- Job: carries a robot's neck-turning servo, neck bearing and collar on top of the shoulder deck.
- Datum: the neck's turning axis, with y toward the robot's back.
- Below: a deck with M4 threads at (±31, ±31), and a servo hanging through it. The servo's M3 threads are at (±16, −9) and (±16, 40).
- The servo's 24 mm horn rises 4 mm above its mounting face and turns.
- Above: a bearing housing, 62 mm in diameter, with three M3 screws on a 52 mm circle. Three collar legs have M3 screws on a 100 mm circle. Both sets start at 30°.
- Head cables pass at (−44, 0) in a grommet for a 16 mm hole.
- Loads: 2.3 kg of neck and head, and 6 N m peak from the servo.
- Indoors; 30 a year.

Everything in the neck refers to one axis, so one plate holds all the hole patterns and no second part can shift them.

It is a 116 mm disc of 3 mm 6061-T6. The collar's threads at 50 mm radius keep 8 mm to the edge. Three millimetres gives six turns of M3 thread for the housing and collar screws.

The servo's screws are countersunk from above. Two of them lie partly under the bearing housing, so raised heads would stop it seating. At 6 N m each servo screw takes about 6/(4 × 0.029) = 52 N sideways, which is small for M3.

A 26 mm centre hole leaves 1 mm round the turning horn. The cable hole is 16 mm for its grommet, and four 4.5 mm holes fix the plate to the deck.

The part is flat, so it is laser cut, then drilled, countersunk and tapped in a jig.

CAD program (build123d, mm):

```python
"""Neck plate."""

import math
from build123d import *

COLLAR_BOLTS = 100
CLEAR = {2: 2.4, 2.5: 2.9, 3: 3.4, 4: 4.5, 5: 5.5, 6: 6.6}
SERVO_BOLTS = [(x, y) for x in (-16, 16) for y in (-9, 40)]
HORN_D = 24
PLATE_T = 3
NECK_PLATE_D = 116
NECK_PLATE_BOLTS = (62, 62)
PAN_BOLTS = 52
NECK_LEAD_X = -44
NECK_LEAD_D = 16
DOWN = (Align.CENTER, Align.CENTER, Align.MAX)
CUT = Mode.SUBTRACT


def polar(r, angle, about=(0, 0)):
    return about[0] + r * math.cos(math.radians(angle)), about[1] + r * math.sin(math.radians(angle))


def circle_of(d, count=4, start=45, about=(0, 0)):
    return [polar(d / 2, start + 360 * k / count, about) for k in range(count)]


def corners(size, about=(0, 0)):
    return [(about[0] + i * size[0] / 2, about[1] + j * size[1] / 2) for i in (-1, 1) for j in (-1, 1)]


def on(z, points):
    return [(x, y, z) for x, y in points]


def holes(d, points):
    """Round holes in the sketch."""
    with Locations(*points):
        Circle(d / 2, mode=CUT)


def drilled(d, depth, places):
    """Holes that run from each place along its -z."""
    with Locations(*places):
        Cylinder(d / 2, depth, align=DOWN, mode=CUT)


def sunk(d, depth, places):
    """Holes for countersunk screws, ISO 10642."""
    drilled(CLEAR[d], depth, places)
    with Locations(*places):
        Cone(CLEAR[d] / 2, 1.13 * d, 1.13 * d - CLEAR[d] / 2, align=DOWN, mode=CUT)


with BuildPart() as plate:
    with BuildSketch():
        Circle(NECK_PLATE_D / 2)
        holes(HORN_D + 2, [(0, 0)])
        holes(NECK_LEAD_D, [(NECK_LEAD_X, 0)])
        holes(CLEAR[4], corners(NECK_PLATE_BOLTS))
        holes(3, circle_of(COLLAR_BOLTS, 3, 30) + circle_of(PAN_BOLTS, 3, 30))
    extrude(amount=PLATE_T)
    sunk(3, PLATE_T, on(PLATE_T, SERVO_BOLTS))

result = plate.part
```
